Each stroke of a bottle-top piston dispenser ends when a slider in the rising handle strikes this ring, which also keeps the pump's glass cylinder down in its seat. Taking the striking level as datum, the slider's lug reaches from 11.5 to 13.2 mm off the axis at the full dose and sits 0.4 mm farther out at 1 mL, the PP guard that carries the ring stands on a foot 77.5 mm below and has an M22x0.75 thread ending 5.9 mm up on a wall only 1.2 mm thick, and the cylinder, 19 mm outside, ends 6.9 mm up, with a 15.8 mm piston sliding through and the handle's tapered bore, 26.6 mm at its narrowest here (at the top of the full stroke) and about 27.5 mm at 1 mL, passing outside. Users yank the handle with 30 N, 0.1 mm of stroke is worth 0.02 mL in a 10 mL dose held to 1%, the ring is fitted from above, deep inside the handle, and it is autoclaved at 121 °C; plan on 20,000 a year.

One ring does both jobs, so the stop is measured straight from the end of the glass. Its ledge lands on the cylinder 6.9 mm above the stop face, before it can touch the guard.

Glass-filled PP is used because it creeps less than plain PP, so the ledge and thread keep their shape through autoclaving. The ring doesn't hold the cylinder down while hot: from 20 to 121 °C the 77.5 mm of PP guard below it grows about 0.9 mm (0.00012 per K) and the glass only 0.03 mm, so the ledge lifts off. Nobody pumps then, and the ring comes back down on the glass as the guard cools; check that it is tight once cold. The thread forms on an unscrewing core. Its 0.75 mm pitch keeps it shallow on the guard's thin wall. The 5.9 mm of engagement is ample: 30 N on half of π × 22 × 5.9 mm is about 0.15 MPa of shear.

The ring is 26 mm wide, which leaves 0.3 mm a side in the handle and still gives the lug about 1.5 mm to strike at the full dose and 1.1 mm at 1 mL. The 16.4 mm bore clears the piston by 0.3 mm, so only the glass guides it, and a flare above leads the piston in after cleaning.

Two notches in the top, 3 mm wide, take a long tool, since fingers can't reach the ring.

CAD program (build123d, mm):

```python
"""Stop ring. Ends the stroke and keeps the cylinder in its seat."""

from math import pi
from build123d import *

FOOT = (Align.CENTER, Align.CENTER, Align.MIN)
FLOOR_Z = 160
BORE = 15.8
CYLINDER_L = 87
DOSE = 10
STROKE = round(DOSE * 1000 / (pi / 4 * BORE**2), 1)
END_PLAY = 0.1
TRAVEL = STROKE + END_PLAY  # of the handle
GUARD_TOP_D = 22
STOP_RING_D = 26
STUD_Z = 183
LUG_H = 6
STOP_Z = STUD_Z + LUG_H + TRAVEL


def profile(points, plane=Plane.XZ):
    """A closed outline; a third number rounds that corner."""
    with BuildSketch() as outline:
        Polygon(*[p[:2] for p in points], align=None)
        for x, y, radius in (p for p in points if len(p) == 3):
            fillet(outline.vertices().sort_by_distance((x, y, 0))[0], radius)
    return plane * outline.face()


depth, r = FLOOR_Z + CYLINDER_L - STOP_Z, STOP_RING_D / 2
with BuildPart() as ring:
    revolve(profile([(GUARD_TOP_D / 2, 0), (r, 0), (r - 0.15, depth + 2.5, 0.8), (BORE / 2 + 1.2, depth + 2.5), (BORE / 2 + 0.3, depth + 1), (BORE / 2 + 0.3, depth), (GUARD_TOP_D / 2, depth)]), Axis.Z)
    with Locations((0, 0, depth + 1.4)):
        Box(STOP_RING_D, 3, 2, align=FOOT, mode=Mode.SUBTRACT)  # notches for the mounting tool

result = ring.part
```
